This upright carries a sprue picker's swinging arm at its head and the air cylinder that swings it at its foot. Heights are from its underside, depths from its middle plane.

- Swing axis: 436 high, front to rear. Two 52 × 15 bearings, centred 46.5 in front and 43.5 behind, enter from the front; their cover takes four M5 on a 68 circle.
- Base disc: 170 across, pilot 122 × 2; four M10 at ±71 across, ±28 deep; M12 index plunger 70 in front; 8 mm dowel 72 behind.
- Cylinder post: M16, 36 high, face 86 behind; 1,570 N acts 36 beyond it.
- Boxes and air regulator: M6 pairs, 44 apart, on side faces ±59; left at 156 (the regulator's bracket), 226 and 366, right at 156 and 366. Cables cross at 366.
- Switch bracket: two M5, 32 apart, 229 high, face 48 behind.
- About 22 kg hangs 300 in front.
- 400 a year.

Stresses are tiny: 22 kg at 300 mm is 65 N m, under 1 MPa in a box of 114 × 90 mm with 8 mm walls, and the cylinder's push adds less than 3 MPa. What matters is holding two bearings in line and giving more than twenty fixings a place. One A356 sand casting does both, and a pattern suits 400 a year.

The mould parts on the middle plane, so every wall, pad and boss leans 1.5° from there. Machined faces carry 2.5 mm of stock. A core leaves the hollow and a 68 mm barrel through it, 8 mm thick round the bearings.

Both bearings share one 52 mm bore, cut from the front in one holding. It ends 107 mm deep on a 5 mm lip, which locates the rear bearing.

The side pads stand 2 mm over the wall, so only they are milled, and they give the M6 threads 10 mm of metal. A 28 mm way through the top pads takes the cables across. The cylinder post has its own lug, rising from the base flange.

The part in CadQuery (millimetres):

```python
"""Column.

z counts from the machine's platen, so the underside lies at z = 154; y counts from the middle plane, with the front toward -y and the left toward -x.
"""

from math import radians, tan
import cadquery as cq

SIDES = (1, -1)
DRAFT, STOCK = 1.5, 2.5  # sand castings: draft angle, machining stock
PITCH = {3: 0.5, 4: 0.7, 5: 0.8, 6: 1, 8: 1.25, 10: 1.5, 12: 1.75, 16: 2}  # ISO 261 coarse
CLEAR = {3: 3.4, 4: 4.5, 5: 5.5, 6: 6.6, 8: 9, 10: 11, 12: 13.5}  # ISO 273 medium
AXIS_Z = 590  # swing axis over the platen
WALL = 8
ROOT_R = 5
FLANGE_D = 170
COLUMN_Z = 154
SEAT_Z = 167.5
PILOT_D = 122
PILOT_H = 2
INDEX_Y = -70
LIMIT_Y = 72
LIMIT_D = 8
DISC_SCREWS = [(sx * 71, sy * 28) for sx in SIDES for sy in SIDES]
COLUMN_W, COLUMN_D, COLUMN_R = 114, 90, 14
SEAT_X = 62.5  # the screw seats begin here
LUG_W, LUG_Y, LUG_Z = 26, -81, 182
HEAD_D, HEAD_Y, BARREL_D, LIP_D = 84, 56, 68, 46  # bearing boss
PAD_X, PAD_W, PAD_SCREW_Y = 59, 56, 22
PADS = {310: 28, 380: 28, 520: 44}  # height over the platen: height of the pad
LOW_PAD, MID_PAD, TOP_PAD = PADS
WAY_D = 28  # cable way through the top pads
SWITCH_PAD_Y, SWITCH_PAD_Z, SWITCH_PAD_H, SWITCH_SCREW_X = 48, 383, 24, 16  # for the plumb switch's bracket
BEARING_6205 = (25, 33.6, 52, 15)
_, _, HEAD_BORE, BEARING_W = BEARING_6205
REAR_BEARING_Y = 36
COVER_PCD = 68
PIVOT_DROP = 400
POST_Y = 86
POST_LUG_W = 42
POST_STUD = 26

FLANGE_LEAN = FLANGE_D / 2 * tan(radians(DRAFT))
PIVOT_Z_COLUMN = AXIS_Z - PIVOT_DROP


def rear(x=0, y=0, z=0):
    """A workplane that faces the rear, with its y upward."""
    return cq.Workplane(cq.Plane(origin=(x, y, z), xDir=(-1, 0, 0), normal=(0, 1, 0)))


def block(xs, ys, zs):
    """A box between two limits on each axis."""
    limits = (xs, ys, zs)
    return cq.Workplane().box(*(abs(b - a) for a, b in limits)).translate(tuple(sum(pair) / 2 for pair in limits))


def drafted(w, zs, reach, r=0):
    """A patch of width w between two heights, drawn back from the middle plane with draft."""
    sketch = cq.Sketch().push([(0, sum(zs) / 2)]).rect(w, zs[1] - zs[0]).reset()
    if r:
        sketch = sketch.vertices().fillet(r)
    return rear().placeSketch(sketch).extrude(reach, taper=DRAFT)


def arch(w, d, r, bottom):
    """The rear half of an upright of w x d, round over the swing axis, with edges of radius r."""
    return (
        rear()
        .moveTo(-w / 2, bottom)
        .lineTo(w / 2, bottom)
        .lineTo(w / 2, AXIS_Z)
        .threePointArc((0, AXIS_Z + w / 2), (-w / 2, AXIS_Z))
        .close()
        .extrude(d / 2, taper=DRAFT)
        .faces(">Y")
        .edges("not <Z")
        .fillet(r)
    )


def round_flange(z0, z1):
    """The rear half of the flange."""
    rim = cq.Workplane("XY", origin=(0, 0, z0 - 1)).circle(FLANGE_D / 2).extrude(z1 - z0 + 2)
    return drafted(2 * FLANGE_D, (z0, z1), FLANGE_D / 2 + 1).intersect(rim)


def column_casting():
    """The outside as cast, with stock on flange, pads and bosses."""
    reach, lug = HEAD_Y + STOCK, POST_LUG_W / 2
    part = arch(COLUMN_W, COLUMN_D, COLUMN_R, COLUMN_Z + 2)
    part = part.union(round_flange(COLUMN_Z - STOCK - FLANGE_LEAN, SEAT_Z + STOCK))
    for z, h in PADS.items():
        part = part.union(drafted(2 * (PAD_X + STOCK + 1), (z - h / 2, z + h / 2), PAD_W / 2, 2))

    # roots of the upright and of the side pads
    x, top = COLUMN_W / 2 + 0.1, SEAT_Z + STOCK
    part = part.edges(
        cq.selectors.BoxSelector((-x, -0.1, top - 3), (x, COLUMN_D / 2 + 0.1, top + 3), boundingbox=True)
    ).fillet(ROOT_R)
    part = part.edges(
        cq.selectors.BoxSelector((-x, 1, LUG_Z), (x, PAD_W / 2 + 0.1, AXIS_Z - 1))
    ).fillet(2.5)
    part = part.mirror("XZ", union=True)

    # bearing boss
    head = rear(z=AXIS_Z).circle((HEAD_D + 3) / 2).extrude(reach, taper=DRAFT)
    part = part.union(head.mirror("XZ", union=True))

    # switch pad
    low, high = SWITCH_PAD_Z - SWITCH_PAD_H / 2, SWITCH_PAD_Z + SWITCH_PAD_H / 2
    part = part.union(drafted(PAD_W, (low, high), SWITCH_PAD_Y + STOCK, 5))
    part = part.edges(
        cq.selectors.BoxSelector(
            (-PAD_W / 2, COLUMN_D / 2 - 0.1, low), (PAD_W / 2, COLUMN_D / 2 + 0.1, high)
        )
    ).fillet(2.5)

    # post lug
    part = part.union(drafted(POST_LUG_W, (COLUMN_Z + 2, PIVOT_Z_COLUMN + lug), POST_Y + STOCK, 8))
    part = part.edges(
        cq.selectors.BoxSelector(
            (-lug - 0.5, COLUMN_D / 2 - 1, SEAT_Z),
            (lug + 0.5, FLANGE_D / 2 - 1, PIVOT_Z_COLUMN + lug + 1),
            boundingbox=True,
        )
    ).fillet(3)

    # index lug
    return part.union(drafted(LUG_W + 4, (COLUMN_Z + 2, LUG_Z + 2), -LUG_Y, 5).mirror("XZ"))


def column_room(beyond=10):
    """The hollow round the bearing barrel, and the cable ways; both run on by beyond."""
    barrel = cq.Solid.makeCone(
        BARREL_D / 2, BARREL_D / 2 + 1.5, COLUMN_D / 2, cq.Vector(0, 0, AXIS_Z), cq.Vector(0, 1, 0)
    )
    room = (
        arch(COLUMN_W - 2 * WALL, COLUMN_D - 2 * WALL, COLUMN_R - WALL, COLUMN_Z - beyond)
        .cut(cq.Workplane(obj=barrel))
        .faces(">Y")
        .edges(cq.selectors.RadiusNthSelector(0))
        .fillet(4)
        .mirror("XZ", union=True)
    )
    way = cq.Workplane("YZ", origin=(0, 0, TOP_PAD)).circle(WAY_D / 2).extrude(PAD_X + beyond, both=True)
    return room.union(way)


def blind(places, d, depth, core, deep):
    """Cutters for blind holes that enter at the places of a workplane, over a drilled core."""
    outline = [
        (0, 0),
        (d / 2, 0),
        (d / 2, -depth),
        (core / 2, -depth),
        (core / 2, -deep),
        (0, -deep - core / 2 * tan(radians(31))),
    ]
    tool = cq.Workplane("XZ").polyline(outline).close().revolve(360, (0, 0), (0, 1)).val()
    return places.eachpoint(lambda place: tool.moved(place), True)


def tapped(places, d, depth):
    return blind(places, d, depth, d - PITCH[d], depth + 3 * PITCH[d])


part = column_casting().cut(column_room())

# machined faces
part = part.cut(block((-FLANGE_D, FLANGE_D), (-FLANGE_D, FLANGE_D), (0, COLUMN_Z)))
for s in SIDES:
    part = part.cut(block((s * SEAT_X, s * FLANGE_D), (-FLANGE_D, FLANGE_D), (SEAT_Z, LUG_Z)))
    part = part.cut(block((s * PAD_X, s * FLANGE_D), (-FLANGE_D, FLANGE_D), (LUG_Z, AXIS_Z)))
    part = part.cut(
        block((-COLUMN_W, COLUMN_W), (s * HEAD_Y, s * FLANGE_D), (AXIS_Z - COLUMN_W, AXIS_Z + COLUMN_W))
    )
for y, z in ((POST_Y, PIVOT_Z_COLUMN), (SWITCH_PAD_Y, SWITCH_PAD_Z)):
    part = part.cut(block((-COLUMN_W, COLUMN_W), (y, FLANGE_D), (z - POST_LUG_W, z + POST_LUG_W)))

# bearing bore with its lead and rear lip, and the cover screws
bore_r, bore_end = HEAD_BORE / 2, REAR_BEARING_Y + BEARING_W
bore = (
    cq.Workplane("XY", origin=(0, 0, AXIS_Z))
    .polyline([
        (0, -HEAD_Y),
        (bore_r + 1, -HEAD_Y),
        (bore_r, -HEAD_Y + 1),
        (bore_r, bore_end),
        (LIP_D / 2, bore_end),
        (LIP_D / 2, HEAD_Y + 1),
        (0, HEAD_Y + 1),
    ])
    .close()
    .revolve(360, (0, 0), (0, 1))
)
part = part.cut(bore)
cover_screws = cq.Workplane("XZ", origin=(0, -HEAD_Y, AXIS_Z)).polarArray(COVER_PCD / 2, 45, 360, 4)
part = part.cut(tapped(cover_screws, 5, 13))

# post stud and switch screws
part = part.cut(tapped(rear(y=POST_Y, z=PIVOT_Z_COLUMN), 16, POST_STUD + 4))
part = part.cut(
    rear(y=SWITCH_PAD_Y, z=SWITCH_PAD_Z)
    .pushPoints([(s * SWITCH_SCREW_X, 0) for s in SIDES])
    .circle(5 / 2)
    .extrude(-(SWITCH_PAD_Y - COLUMN_D / 2 + WALL))
)

# side pad screws
for s, pads in ((1, (LOW_PAD, TOP_PAD)), (-1, PADS)):
    part = part.cut(
        cq.Workplane("YZ", origin=(s * PAD_X, 0, 0))
        .pushPoints([(y * PAD_SCREW_Y, z) for z in pads for y in SIDES])
        .circle(6 / 2)
        .extrude(-s * (PAD_X - COLUMN_W / 2 + WALL + 1))
    )

# foot: pilot recess, disc screws, index and limit holes
foot = cq.Workplane("XY", origin=(0, 0, COLUMN_Z))
part = part.cut(foot.circle(PILOT_D / 2).extrude(PILOT_H + 0.5))
part = part.cut(
    cq.Workplane("XY", origin=(0, 0, COLUMN_Z))
    .pushPoints(DISC_SCREWS)
    .circle(CLEAR[10] / 2)
    .extrude(SEAT_Z - COLUMN_Z)
)
part = part.cut(
    cq.Workplane("XY", origin=(0, INDEX_Y, COLUMN_Z)).circle(12 / 2).extrude(LUG_Z - COLUMN_Z + 2)
)
limit = cq.Workplane(cq.Plane(origin=(0, LIMIT_Y, COLUMN_Z), xDir=(1, 0, 0), normal=(0, 0, -1)))
part = part.cut(blind(limit, LIMIT_D + 0.03, 6, LIMIT_D - 0.2, 7))

result = part
```
